An arm of our drone is a pair of parallel aluminium tubes, one above the other. Please design the piece that holds them at their distance.

Tubes: 38.1 mm outside (38.23 at most), 1.2 mm wall, axes 80 mm apart. Power leads fill the upper tube, so nothing may pierce either wall. Three of these pieces sit on each arm. Two of them stand beside the arm's fold, over the ends of sleeves bonded inside the tubes. There the room along the tube runs from 77 mm to 94 mm from the fold. The piece is slid on from a tube end and must then stay put.

When one of the two motors at the tip stops, up to 110 N passes from one tube to the other. The tubes can bear the arm's bending without a lengthwise tie here. Rotors shake the arm at 33 to 45 Hz. Outdoor use. 900 a year.

Since the tubes may not be drilled, the stay has to grip them from outside. I mill it from 12.7 mm 6061-T6 plate, which fits the 17 mm beside the fold and keeps the whole grip over the sleeve.

Its outline is two 45 mm rings joined by a 16 mm waist. The bores are 38.3 mm, so the largest tube still slides in, and small chamfers lead it. A 4 mm slit runs through the waist from bore to bore. One M4 screw across the middle draws the halves together and closes both rings at once. One half has a clearance hole; the other is tapped through its 6 mm, about eight turns. The screw goes in with medium threadlocker, so that the rotors' shaking can't work it loose.

The rings are 3.35 mm thick, thin enough to close on the tube. The 110 N is small for the waist's two 6 x 12.7 mm legs: 1.1 MPa where the screw's hole crosses them. Fillets of 5 mm ease the waist into the rings.

CAD program (build123d, mm):

```python
"""Tube stay."""

from build123d import *

TUBE_Z = 40  # each tube's axis from midway
LEAD_IN = 0.4
CLEAR = {3: 3.4, 4: 4.5, 5: 5.5, 6: 6.6, 8: 9}  # clearance holes
SEAT_D = 38.3  # bore of both rings; the drawn tube is 38.23 at most
STAY_T = 12.7
STAY_RING = 45
STAY_WAIST = 16
STAY_SLIT = 4
BOTH = (1, -1)


def bore(d, start, way, length):
    """A round hole or pin, from a point along a way."""
    return Solid.make_cylinder(d / 2, length, Plane(start, z_dir=way))


def twin_bores(slit):
    """Both tubes' seats and the slit between them."""
    with BuildSketch() as seats:
        with Locations((0, TUBE_Z), (0, -TUBE_Z)):
            Circle(SEAT_D / 2)
        Rectangle(slit, 2 * TUBE_Z)
    return seats.sketch


def lead_ins(thickness, *heights):
    """The chamfers at both mouths of the tube seats in a clamp."""
    r = SEAT_D / 2
    return [Solid.make_cone(r + LEAD_IN, r - LEAD_IN, 2 * LEAD_IN, Plane((end * thickness / 2, 0, z), z_dir=(-end, 0, 0))) for end in BOTH for z in heights]


with BuildPart() as stay:
    with BuildSketch(Plane.YZ) as outline:
        with Locations((0, TUBE_Z), (0, -TUBE_Z)):
            Circle(STAY_RING / 2)
        Rectangle(STAY_WAIST, 2 * TUBE_Z)
        fillet(outline.vertices().filter_by(lambda v: abs(abs(v.X) - STAY_WAIST / 2) < 1e-4), 5)
        add(twin_bores(STAY_SLIT), mode=Mode.SUBTRACT)
    extrude(amount=STAY_T / 2, both=True)
    add(lead_ins(STAY_T, TUBE_Z, -TUBE_Z), mode=Mode.SUBTRACT)
    add(bore(CLEAR[4], (0, 0, 0), (0, 1, 0), STAY_WAIST), mode=Mode.SUBTRACT)
    add(bore(4, (0, 0, 0), (0, -1, 0), STAY_WAIST), mode=Mode.SUBTRACT)

result = stay.part
```
